Heights are from the centre of a 27 mm ball, the joint between a paint edger's head and its handle.

- The part holds the ball down in its socket and passes a collar nut's clamp to it.
- Boss around the socket: top at 2.1 mm. It must never take the clamp, even when the ball wears.
- The boss has two slots, 6.4 × 2.4 mm, 17.5 mm either side of the axis and open below.
- Collar: its lip presses down at 5.5 mm; its opening is 34.6 mm, its top is at 8.5 mm, and its thread leaves 44 mm clear.
- The ball's neck, 12.5 mm wide, swings through at least 35° in all fore and aft, and as much in all sideways. Its 17 mm flange must pass through during assembly.
- Loads: 149 N clamp, 100 N pull on the ball, 1.1 N m of friction from the ball, which mustn't reach the collar.
- Wet use; 200,000 a year.

The washer is a stepped ring in PP, moulded with a straight pull. Its 24 mm bore is 3 mm smaller than the ball, so the ball can't come out, yet the neck has room to swing and its flange passes.

The seat is a piece of the ball's own sphere, from 3 to 6.1 mm above the centre. That is close enough to the equator to wedge and multiply the friction. The flange under the collar's lip is 42 mm across and 2.5 mm thick. Its underside lies 0.9 mm above the boss, which leaves room for wear. The ring is closed, so the wedging ball can't spread it open.

Two lugs, 6 × 2 mm and 3.5 mm long, drop into the boss's slots. They take 1.1/(2 × 0.0175) = 31 N each, and the ball can't turn the collar. A groove 1.5 mm deep in the underside thins the ring, but leaves 8.5 − 3 − 1.5 = 4 mm above it, against 2.5 mm in the flange. So thick a part can sink and pull the seat out of shape. The groove must be 3 mm deep, which leaves 2.5 mm, before the mould is cut.

The part in CadQuery (millimetres):

```python
"""Clamp washer."""

from math import radians, tan
import cadquery as cq

WALL = 2.5
DRAFT = 1
EDGE = 0.3  # radius of small edges
BALL_D = 27
TOP = 8.5  # of washer and collar, which are flush
WASHER_BORE, WASHER_RING_D = 24, 34.2
WASHER_D, WASHER_Z = 42, 3  # a closed ring, which the ball can't wedge open
KEY_X, KEY_L, KEY_T, KEY_H = 17.5, 6, 2, 3.5  # two lugs key the washer to the boss, so the ball can't turn the collar
GROOVE_D, GROOVE_W, GROOVE_DEPTH = 30, 1.6, 1.5  # cores out the washer
SLOPE = tan(radians(DRAFT))


def keys(play=0):
    """The outline of the washer's lugs, or of their slots in the boss."""
    return (
        cq.Workplane("XY", origin=(0, 0, WASHER_Z))
        .pushPoints([(KEY_X, 0), (-KEY_X, 0)])
        .slot2D(KEY_L + 2 * play, KEY_T + 2 * play, 90)
    )


lugs = keys().extrude(-KEY_H, taper=DRAFT)

groove_floor_w = GROOVE_W - 2 * GROOVE_DEPTH / tan(radians(80))
section = [
    (WASHER_BORE / 2, WASHER_Z),
    (GROOVE_D / 2 - GROOVE_W / 2, WASHER_Z),
    (GROOVE_D / 2 - groove_floor_w / 2, WASHER_Z + GROOVE_DEPTH),
    (GROOVE_D / 2 + groove_floor_w / 2, WASHER_Z + GROOVE_DEPTH),
    (GROOVE_D / 2 + GROOVE_W / 2, WASHER_Z),
    (WASHER_D / 2, WASHER_Z),
    (WASHER_D / 2, WASHER_Z + WALL),
    (WASHER_RING_D / 2, WASHER_Z + WALL),
    (WASHER_RING_D / 2, TOP),
    (WASHER_BORE / 2 + (TOP - WASHER_Z) * SLOPE, TOP),
]

washer = (
    cq.Workplane("XZ")
    .polyline(section)
    .close()
    .revolve(360, (0, 0, 0), (0, 1, 0))
    .faces(">Z")
    .edges()
    .fillet(EDGE)
    .cut(cq.Workplane("XY").sphere(BALL_D / 2))  # seat above the ball's equator
    .union(lugs)
)

# roots of the lugs
washer = (
    washer.edges()
    .filter(lambda e: abs(e.Center().z - WASHER_Z) < 1e-3 and abs(e.Center().x) > KEY_X - KEY_T)
    .fillet(EDGE)
)
washer = washer.faces("<Z").edges().chamfer(EDGE)

result = washer
```
